We need the sealing body of a vacuum suction cup, 4,000 a year. It must pull 140 N at -0.6 bar on oily steel panels at up to 70 °C. Panels may be 0.5 mm thin or curved to a convex radius of 100 mm, and no metal may touch them. The clear patch is 75 mm across.

Heights count up from the free sealing edge. A steel core sits permanently inside:
- a disc 32 mm across, from 10.75 to 12.25 mm, with six 3 mm holes on a 24 mm circle;
- lugs under it, 17 mm across, down to 10.15 mm;
- a central bush from 6.5 to 17 mm, 13.5 mm across (14 mm from 9.35 to 10.15 mm), with an 11.6 mm nose over the lowest 1 mm and a 16.5 mm collar from 12.25 to 15.5 mm.

A hexagon, 17 mm across flats, lands on the bush at 17 mm. The joint beneath it must be airtight. Air leaves through the bush.

140 N at 0.06 N/mm² needs a 54.5 mm circle. A 60 mm sealing edge leaves 2.7 mm for the lip to lie flat.

Nitrile rubber withstands the oil and heat. It is transfer moulded round the core, with the tool already closed on the bush's ends, and flows through the disc's holes. The mould parts at the 62.4 mm rim, so flash stays off the sealing edge.

A 100 mm radius drops 4.6 mm at the lip, so the pads stand 5.5 mm above it. Six pads support thin sheet. The 15° channels between them keep the outer chamber under vacuum. The pads stand 1 mm proud of the core's lower end, which keeps steel off the panel.

The hub is about 40 mm across and covers the disc by over 4 mm. A bead on it rises to 17.35 mm, so the hexagon squeezes the 1.85 mm of rubber above the collar by 0.35 mm.

The part in FreeCAD (millimetres):

```python
"""Cup. Rubber body: support pads, lip, skirt, hub and sealing bead, with room for plate and bush."""

import FreeCAD as App
import Part
from FreeCAD import Vector
from math import cos, radians, sin, tan

STROKE = 5.5  # to the support pads
FLOOR_Z = 6.5  # floor of the chamber; all metal ends here, behind the pads, and cannot scratch the work
HUB_Z = 16.5  # top of the hub
SEAT_Z = 17  # underside of the hexagon
SEAL_D = 60
RIM_D = 62.4
RIM_LAND = 0.3
LIP_R = 1
INNER_SLOPE = 33
OUTER_SLOPE = 38
GROOVE_D = 38.8  # the skirt runs into a round ring groove at the pads' feet
HUB_D = 39.5
HUB_DRAFT = 5
HUB_EDGE_R = 1.2
HUB_BLEND = 2.5
BEAD_D = 15.3  # sealing bead under the hexagon, drawn as moulded
BEAD_WIDTH = 1
BEAD_SQUEEZE = 0.35  # 19% of the rubber between hexagon and collar
RECESS_D = 11.6
PADS = 6
PAD_FACE_D = 35
PAD_FOOT_D = 36.6
PAD_CORNER_R = 0.4
CHANNEL_ANGLE = 15
CHANNEL_DRAFT = 8
POCKET_D = 6.2  # room for the date stamp
POCKET_AT = 14.2
DISC_D = 32
DISC_T = 1.5
EYE_D = 15.5
EYE_AF = 14  # six flats key it to the bush
KEY_HOLES = 6  # the rubber flows through them
KEY_HOLE_D = 3
KEY_CIRCLE_D = 24
BOSS_D = 13.5
COLLAR_D = 16.5  # backs the sealing bead and stops the plate
COLLAR_DROP = 1.5  # below the hexagon's seat
NOSE_LENGTH = 1  # the boss steps down to the recess, and rubber covers its shoulder
BOSS_BLEND = 0.5
BUSH_BREAK = 0.2
SPIGOT_PLAY = 0.2  # in the plate's eye
STAKE_D = 14  # bore of the ring punch, which clears the spigot's flats and upsets its six corners
STAKE_DEPTH = 0.8
LUG_D = 3  # the six lugs together shear at 2 kN
LUG_T = 0.6
LEAD_IN = 0.3  # on the spigot and at both mouths of the thread
STEM_D = 10  # the bush's thread, M10 x 1.25 to ISO 261, drawn as a plain bore
LIP_RISE = LIP_R * (1 - cos(radians(INNER_SLOPE)))
LIP_HALF = LIP_R * sin(radians(INNER_SLOPE))
PARTING_Z = LIP_RISE + (RIM_D / 2 - SEAL_D / 2 - LIP_HALF) * tan(radians(INNER_SLOPE))
RIM_Z = PARTING_Z + RIM_LAND
GROOVE_Z = LIP_RISE + (SEAL_D / 2 - LIP_HALF - GROOVE_D / 2) * tan(radians(INNER_SLOPE))
PAD_HEIGHT = FLOOR_Z - STROKE
DISC_Z = (FLOOR_Z + HUB_Z) / 2  # middle of the disc, with even rubber above and below: the origin of cup, plate and bush
BOSS_TOP, BOSS_END = SEAT_Z - DISC_Z, FLOOR_Z - DISC_Z
SPIGOT_D, SPIGOT_AF = EYE_D - SPIGOT_PLAY, EYE_AF - SPIGOT_PLAY
SPIGOT_END = -DISC_T / 2 - LUG_T - STAKE_DEPTH


def corner(before, at, after, radius):
    """The arc that rounds the corner of a half section between its two neighbours."""
    a, b = (before - at).normalize(), (after - at).normalize()
    half_angle = a.getAngle(b) / 2
    middle = (a + b).normalize()
    run = radius / tan(half_angle)
    return Part.Arc(at + a * run, at + middle * (radius / sin(half_angle) - radius), at + b * run)


def turn(outline):
    """Solid turned about Z; lines join the points and arcs of its half section."""
    edges = []
    for item, following in zip(outline, outline[1:] + outline[:1]):
        if isinstance(item, Vector):
            start = item
        else:
            edges.append(item.toShape())
            start = item.EndPoint
        end = following if isinstance(following, Vector) else following.StartPoint
        if (end - start).Length > 1e-6:
            edges.append(Part.LineSegment(start, end).toShape())
    return Part.Face(Part.Wire(edges)).revolve(Vector(0, 0, 0), Vector(0, 0, 1), 360)


def polar(shape, count):
    """Copies of a shape, evenly spaced about Z."""
    return [shape.rotated(Vector(0, 0, 0), Vector(0, 0, 1), i * 360 / count) for i in range(count)]


def hexagon(flats, z, height):
    """Hexagonal prism with a corner on +X."""
    radius = flats / 2 / cos(radians(30))
    points = [Vector(radius * cos(radians(60 * i)), radius * sin(radians(60 * i)), z) for i in range(6)]
    return Part.Face(Part.makePolygon(points + points[:1])).extrude(Vector(0, 0, height))


def plate_eye():
    """The support plate's middle hole: a circle with six flats."""
    eye = Part.makeCylinder(EYE_D / 2, DISC_T, Vector(0, 0, -DISC_T / 2))
    return eye.common(hexagon(EYE_AF, -DISC_T / 2, DISC_T))


def make_support_plate():
    """Steel disc that stiffens the hub; it is staked on the bush and vulcanised in."""
    plate = Part.makeCylinder(DISC_D / 2, DISC_T, Vector(0, 0, -DISC_T / 2))
    key_hole = Part.makeCylinder(KEY_HOLE_D / 2, DISC_T, Vector(KEY_CIRCLE_D / 2, 0, -DISC_T / 2))
    return plate.cut([plate_eye()] + polar(key_hole, KEY_HOLES))


def make_bush(staked=True):
    """Tapped steel bush: six flats key the plate, which lies between the collar and six staked lugs."""
    bore, nose, boss, collar, spigot, half = STEM_D / 2, RECESS_D / 2, BOSS_D / 2, COLLAR_D / 2, SPIGOT_D / 2, DISC_T / 2
    step, ledge = BOSS_END + NOSE_LENGTH, BOSS_TOP - COLLAR_DROP

    # Nose, lower boss, spigot, collar and the seat for the hexagon
    bush = turn([
        Vector(bore, 0, BOSS_END + LEAD_IN),
        Vector(bore + LEAD_IN, 0, BOSS_END),
        Vector(nose, 0, BOSS_END),
        corner(Vector(nose, 0, BOSS_END), Vector(nose, 0, step), Vector(boss, 0, step), BOSS_BLEND),
        Vector(boss - BUSH_BREAK, 0, step),
        Vector(boss, 0, step + BUSH_BREAK),
        Vector(boss, 0, SPIGOT_END),
        Vector(spigot - LEAD_IN, 0, SPIGOT_END),
        Vector(spigot, 0, SPIGOT_END + LEAD_IN),
        Vector(spigot, 0, half),
        Vector(collar, 0, half),
        Vector(collar, 0, ledge - BUSH_BREAK),
        Vector(collar - BUSH_BREAK, 0, ledge),
        corner(Vector(collar, 0, ledge), Vector(boss, 0, ledge), Vector(boss, 0, BOSS_TOP), BOSS_BLEND),
        Vector(boss, 0, BOSS_TOP - BUSH_BREAK),
        Vector(boss - BUSH_BREAK, 0, BOSS_TOP),
        Vector(bore + LEAD_IN, 0, BOSS_TOP),
        Vector(bore, 0, BOSS_TOP - LEAD_IN),
    ])

    # Six flats on the spigot
    flats = Part.makeCylinder(collar, half - SPIGOT_END, Vector(0, 0, SPIGOT_END))
    bush = bush.cut(flats.cut(hexagon(SPIGOT_AF, SPIGOT_END, half - SPIGOT_END)))

    # The punch sinks the spigot's corners, and their metal spreads under the plate
    if staked:
        punch = Part.makeCylinder(collar, STAKE_DEPTH, Vector(0, 0, SPIGOT_END))
        punch = punch.cut(Part.makeCylinder(STAKE_D / 2, STAKE_DEPTH, Vector(0, 0, SPIGOT_END)))
        lug = Part.makeCylinder(LUG_D / 2, LUG_T, Vector(STAKE_D / 2, 0, -half - LUG_T))
        bush = bush.cut(punch).multiFuse(polar(lug, 6))
    return bush.removeSplitter()


plate, bush, eye = make_support_plate(), make_bush(), plate_eye()
recess, seal, rim, hub = RECESS_D / 2, SEAL_D / 2, RIM_D / 2, HUB_D / 2
spread = tan(radians(CHANNEL_ANGLE / 2))
slope, draft = tan(radians(OUTER_SLOPE)), tan(radians(HUB_DRAFT))
foot_z = (RIM_Z + slope * (rim - hub - draft * HUB_Z)) / (1 - slope * draft)  # where hub and skirt meet
foot = hub + draft * (HUB_Z - foot_z)
from_lip, pad_face = Vector(0, 0, -DISC_Z), STROKE - DISC_Z

# Support ring with a bevelled edge
pads = turn([
    Vector(recess, 0, STROKE),
    Vector(PAD_FACE_D / 2, 0, STROKE),
    Vector(PAD_FOOT_D / 2, 0, FLOOR_Z),
    Vector(recess, 0, FLOOR_Z),
]).translated(from_lip)

# Wedge-shaped air channels part it into pads; the outward slant gives both walls their draft
narrowing = PAD_HEIGHT * tan(radians(CHANNEL_DRAFT))
slant = narrowing / sin(radians(CHANNEL_ANGLE / 2))
wedge = Part.Face(Part.makePolygon([
    Vector(recess / 2, -spread * recess / 2, pad_face),
    Vector(seal, -spread * seal, pad_face),
    Vector(seal, spread * seal, pad_face),
    Vector(recess / 2, spread * recess / 2, pad_face),
    Vector(recess / 2, -spread * recess / 2, pad_face),
]))
channel = wedge.extrude(Vector(slant, 0, PAD_HEIGHT))
pads = pads.cut(polar(channel, PADS))
corners = [e for e in pads.Edges
           if e.BoundBox.ZLength > PAD_HEIGHT / 2 and e.CenterOfMass.Length > PAD_FACE_D / 2]
pads = pads.makeFillet(PAD_CORNER_R, corners)

# One channel widens into a round pocket
pocket = Part.makeCone(POCKET_D / 2, POCKET_D / 2 - narrowing, PAD_HEIGHT, Vector(-POCKET_AT, 0, pad_face))
pads = pads.cut(pocket)

# Lip, skirt, hub, ring groove and sealing bead
lip = Part.Arc(Vector(seal - LIP_HALF, 0, LIP_RISE), Vector(seal, 0, 0), Vector(seal + LIP_HALF, 0, LIP_RISE))
skirt_end, pad_foot = Vector(GROOVE_D / 2, 0, GROOVE_Z), Vector(PAD_FOOT_D / 2, 0, FLOOR_Z)
skirt = Vector(-cos(radians(INNER_SLOPE)), 0, sin(radians(INNER_SLOPE)))
chord = pad_foot - skirt_end
halfway = skirt + chord * (1 / chord.Length)  # the groove is tangent to the skirt
groove = Part.Arc(pad_foot, skirt_end + halfway * (chord.Length / halfway.dot(halfway)), skirt_end)
bead_in, bead_out = (BEAD_D - BEAD_WIDTH) / 2, (BEAD_D + BEAD_WIDTH) / 2
bead_top = SEAT_Z + BEAD_SQUEEZE
bead = Part.Arc(Vector(bead_out, 0, bead_top - BEAD_WIDTH / 2), Vector(BEAD_D / 2, 0, bead_top),
                Vector(bead_in, 0, bead_top - BEAD_WIDTH / 2))
rim_top, hub_foot, hub_edge = Vector(rim, 0, RIM_Z), Vector(foot, 0, foot_z), Vector(hub, 0, HUB_Z)
body = turn([
    lip,
    Vector(rim, 0, PARTING_Z),
    rim_top,
    corner(rim_top, hub_foot, hub_edge, HUB_BLEND),
    corner(hub_foot, hub_edge, Vector(recess, 0, HUB_Z), HUB_EDGE_R),
    Vector(bead_out, 0, HUB_Z),
    bead,
    Vector(bead_in, 0, HUB_Z),
    Vector(recess, 0, HUB_Z),
    Vector(recess, 0, FLOOR_Z),
    groove,
]).translated(from_lip)
cup = body.fuse(pads).removeSplitter()

# The rubber is cured round plate and bush, and through the key holes
cup = cup.cut([plate, bush]).cut(eye).removeSplitter()

result = cup
Part.show(result)
```
